A pneumatic slide's two rods drive its table through this plate, screwed to the table's 50 mm wide front end by M4 at 20.9 either side of centre, 27.4 above the machine plate. Each rod ends in a spool, 10 mm off centre at height 9.5, with a 13 mm front flange 3 thick, a 7 mm neck 4.65 long and a 10.5 mm rear flange, the flanges' rims chamfered by 0.3 mm; it brings 79 N and half of a 0.05 J blow, must float sideways by 0.2 mm and go in from below, while a fixed rail 16.6 wide, between heights 18 and 26, enters 5.8 mm from behind with its screw heads. Tooling uses M5 at 19 either side, height 17.5, and other tooling lies above height 32; a soft button with a 5.2 mm stem and 5.7 mm barb, 2.6 in, goes in the back at height 13; indoors, 1,500 a year.

Everything here is a hole or slot square to one face, so the plate is milled from 6061-T6 flat bar, 8 mm thick.

The spools need stepped slots: 13.6 mm wide and 3.5 deep for the front flange, then 7.6 mm through the remaining 4.5 mm for the neck. That gives 0.3 mm of side play and 0.15 mm endwise. The slots open downward with chamfered mouths, so the spools drop in. Counting only the upper half of the rear flange's contact, 79 N on 15.8 mm² is 5 MPa; the blow is to be tested.

The rail passes through a 17.6 x 9 mm window, 0.5 mm clear all round. Its corners are broached to 0.3 mm radius.

The button's hole is 5 mm for 2.5 mm, then 6 mm, so the barb springs out behind the step.

The screw heads are sunk clear of the tooling. Their counterbores come within 0.4 mm of the plate's edges, which is its thinnest place.

The part in CadQuery (millimetres):

```python
"""End plate."""

import cadquery as cq

WIDTH = 50
LEAD = 0.3
M4_CLEAR, M4_CBORE, M4_CBORE_DEPTH = 4.3, 7.4, 4.4
RAIL_SEAT = 18
BORE_Y = (-10, 10)
BORE_Z = 9.5
GAP = 2  # end plate to body, retracted
TABLE_FRONT = -GAP
PLATE_SCREW_Y = (-20.9, 20.9)
PLATE_SCREW_Z = 27.4
PLATE_T, PLATE_Z0, PLATE_Z1, PLATE_CHAMFER = 8, 3, 31.5, 1.2
PLATE_FRONT = TABLE_FRONT - PLATE_T
POCKET_W, POCKET_DEPTH, NECK_SLOT_W, SLOT_LEAD = 13.6, 3.5, 7.6, 0.4
WINDOW_W, WINDOW_H, WINDOW_R = 17.6, 9, 0.3  # takes the centre rail's nose
FRONT_TOOL_Y, FRONT_TOOL_Z = (-19, 19), 17.5  # M5 for the tooling
BUFFER_Z = 13
BUFFER_HOLE = 6
BUFFER_STEM_D, BUFFER_GRIP = 5, 2.5  # the barb catches behind this neck of the hole
RAIL_H = 8
WINDOW_Z = RAIL_SEAT + RAIL_H / 2


def slot(y, width, depth):
    """Round-topped slot from the front face, with a lead at its open end."""
    r = width / 2
    return (
        cq.Workplane("YZ", origin=(PLATE_FRONT, y, 0))
        .moveTo(-r - SLOT_LEAD, PLATE_Z0)
        .lineTo(-r, PLATE_Z0 + SLOT_LEAD)
        .lineTo(-r, BORE_Z)
        .threePointArc((0, BORE_Z + r), (r, BORE_Z))
        .lineTo(r, PLATE_Z0 + SLOT_LEAD)
        .lineTo(r + SLOT_LEAD, PLATE_Z0)
        .close()
        .extrude(depth)
    )


plate = (
    cq.Workplane("XY", origin=(PLATE_FRONT, 0, PLATE_Z0))
    .box(PLATE_T, WIDTH, PLATE_Z1 - PLATE_Z0, centered=(False, True, False))
    .edges("|X and >Z")
    .chamfer(PLATE_CHAMFER)
)
window = (
    cq.Workplane("YZ", origin=(PLATE_FRONT, 0, WINDOW_Z))
    .rect(WINDOW_W, WINDOW_H)
    .extrude(PLATE_T)
    .edges("|X")
    .fillet(WINDOW_R)
)
plate = plate.cut(window)

# Stepped slots for the spools, open downward
for width, depth in ((POCKET_W, POCKET_DEPTH), (NECK_SLOT_W, PLATE_T)):
    for y in BORE_Y:
        plate = plate.cut(slot(y, width, depth))

plate = (
    plate.faces("<X")
    .workplane(origin=(0, 0, 0))
    .pushPoints([(y, PLATE_SCREW_Z) for y in PLATE_SCREW_Y])
    .cboreHole(M4_CLEAR, M4_CBORE, M4_CBORE_DEPTH)
    .faces("<X")
    .workplane(origin=(0, 0, 0))
    .pushPoints([(y, FRONT_TOOL_Z) for y in FRONT_TOOL_Y])
    .cskHole(5, 5 + 2 * LEAD, 90)
    .faces("<X")
    .workplane(origin=(0, 0, 0))
    .pushPoints([(0, BUFFER_Z)])
    .hole(BUFFER_HOLE, PLATE_T - BUFFER_GRIP)
    .faces(">X")
    .workplane(origin=(0, 0, 0))
    .pushPoints([(0, BUFFER_Z)])
    .cskHole(BUFFER_STEM_D, BUFFER_STEM_D + 2 * LEAD, 90)
)

result = plate
```
